Design one blade of a folding two-blade rotor that turns anticlockwise, seen from above. At 5,495 rpm it lifts 59 N into a downwash of 12.7 m/s; allow for a centrifugal pull of 1,420 N.

Datum: hinge axis and the root's mid-plane, x toward the tip, y toward the leading edge. The shaft is at x −31.
- The root holds a brass bush, 8 mm outside and 6.3 mm tall, and turns with it between washers 14 mm across
- Two stop posts, 10.2 mm behind the hinge and from y 5.2 to 7.9 on either side, end the fold at 95 degrees each way
- Folded, the blade must clear a cap of 71.6 mm diameter round the shaft, its top 13.5 mm below the mid-plane
- The tip may reach x 319

Blades get broken in rental use and must be cheap. 4,000 a year.

Cheap twisted blades in thousands mean injection moulding. PA6 with 30% glass gives stiffness, and the bush is moulded in.

The root is 19 mm wide and 6.3 thick. Beside the bush about 68 mm² carries 1,420 N: 21 MPa. Its heel ends 9.3 mm behind the hinge, clear of the posts, with a flat where the gate is cut off.

Twist follows the air. At x 187 the blade moves at 125 m/s, so the downwash arrives at 5.8 degrees; I set about 10. At x 44 it moves at 43 m/s, which makes 16 degrees, and I set 19. Seen from above, the chord falls from 45 mm there to 24 at x 263, and the thickness from 3.4 to 2 mm; the tip is at x 280. The trailing edge hangs lowest at x 44, which swings outside the cap's 35.8 mm radius.

A tapering rib leads root loads into the thin shell. Lift bends the eye to some 150 MPa before the pull relieves it, so that is tested first.

The part in CadQuery (millimetres):

```python
"""Blade."""

import math
import cadquery as cq

ROOT_T = 6.3
ROOT_R = 9.5
EYE_D = 8
BLADE_SHANK = [(5, 7.2, 0, -7.2, 0, 3.2, 0), (15, 10.8, 0, -9.6, -2.3, 3.2, 0.6), (25, 12.7, 0, -14.2, -6, 3.2, 1.6), (35, 13.3, 0, -20.5, -10.2, 3.3, 2.8), (44, 13.4, 0, -31.5, -15.4, 3.4, 4)]
BLADE_SPAN = [BLADE_SHANK[-1], (88, 12.2, 0, -28.6, -10.9, 3.3, 3.1), (132, 10.7, -0.3, -26.3, -8.1, 2.9, 2.4), (176, 9.1, -1, -24.1, -6.8, 2.6, 1.9), (220, 7.4, -1.9, -21.5, -6.3, 2.3, 1.5),
              (263, 5.6, -3, -18.4, -6.2, 2, 1.2)]
BLADE_TIP = [BLADE_SPAN[-1], (280, -2.3, -4.2, -17, -7, 1.6, 0.6)]
EDGE_T = 0.8
RIB = [(0, ROOT_R - 0.4), (8, ROOT_R - 0.6), (37, 4.2), (41, 1.8)]
NECK_LENGTH, RIB_FOOT, HEEL = 10, -1.4, ROOT_R - 0.2


def aerofoil_point(row, share, side):
    """A point at that share of the chord, on the upper face (1), the mean line (0) or the lower face (-1)."""
    x, nose_y, nose_z, tail_y, tail_z, thickness, camber = row
    form = 5 * (0.2969 * math.sqrt(share) - 0.126 * share - 0.3516 * share**2 + 0.2843 * share**3 - 0.1036 * share**4)
    half = (thickness - 0.55 * EDGE_T) * form + EDGE_T / 2 * math.sqrt(share)
    return cq.Vector(x, nose_y + (tail_y - nose_y) * share, nose_z + (tail_z - nose_z) * share + 4 * camber * share * (1 - share) + side * half)


def aerofoil(row):
    points = [aerofoil_point(row, (k / 7) ** 2, math.copysign(1, k)) for k in range(-7, 8)]
    return cq.Wire.assembleEdges([cq.Edge.makeSpline(points, parameters=list(range(len(points)))), cq.Edge.makeLine(points[-1], points[0])])


shank, span, tip = (cq.Solid.makeLoft([aerofoil(row) for row in rows]) for rows in (BLADE_SHANK, BLADE_SPAN, BLADE_TIP))
blade = cq.Workplane(obj=shank).union(cq.Workplane(obj=span)).union(cq.Workplane(obj=tip))

# flat root, and the rib that runs out from it
root = (
    cq.Workplane("XY")
    .moveTo(0, -ROOT_R)
    .lineTo(NECK_LENGTH, -ROOT_R)
    .lineTo(NECK_LENGTH, ROOT_R)
    .lineTo(0, ROOT_R)
    .threePointArc((-ROOT_R, 0), (0, -ROOT_R))
    .close()
    .extrude(ROOT_T / 2, both=True, taper=5)
)
rib = [*((x, -y) for x, y in RIB), *reversed(RIB)]
rib_outline = cq.Workplane("XY").workplane(offset=RIB_FOOT).polyline(rib).close()
rib_top = rib_outline.extrude(ROOT_T / 2 - RIB_FOOT, combine=False, taper=20)
rib_outline = cq.Workplane("XY").workplane(offset=RIB_FOOT).polyline(rib).close()
rib_bottom = rib_outline.extrude(-ROOT_T / 2 - RIB_FOOT, combine=False, taper=20)
blade = blade.union(root).union(rib_top).union(rib_bottom)
blade = blade.cut(cq.Workplane("XY").circle(EYE_D / 2).extrude(ROOT_T, both=True))

# a flat on the heel, where the gate is cut off
blade = blade.cut(cq.Workplane("XY").box(2, ROOT_R, 2 * ROOT_T).translate((-HEEL - 1, 0, 0)))

result = blade
```
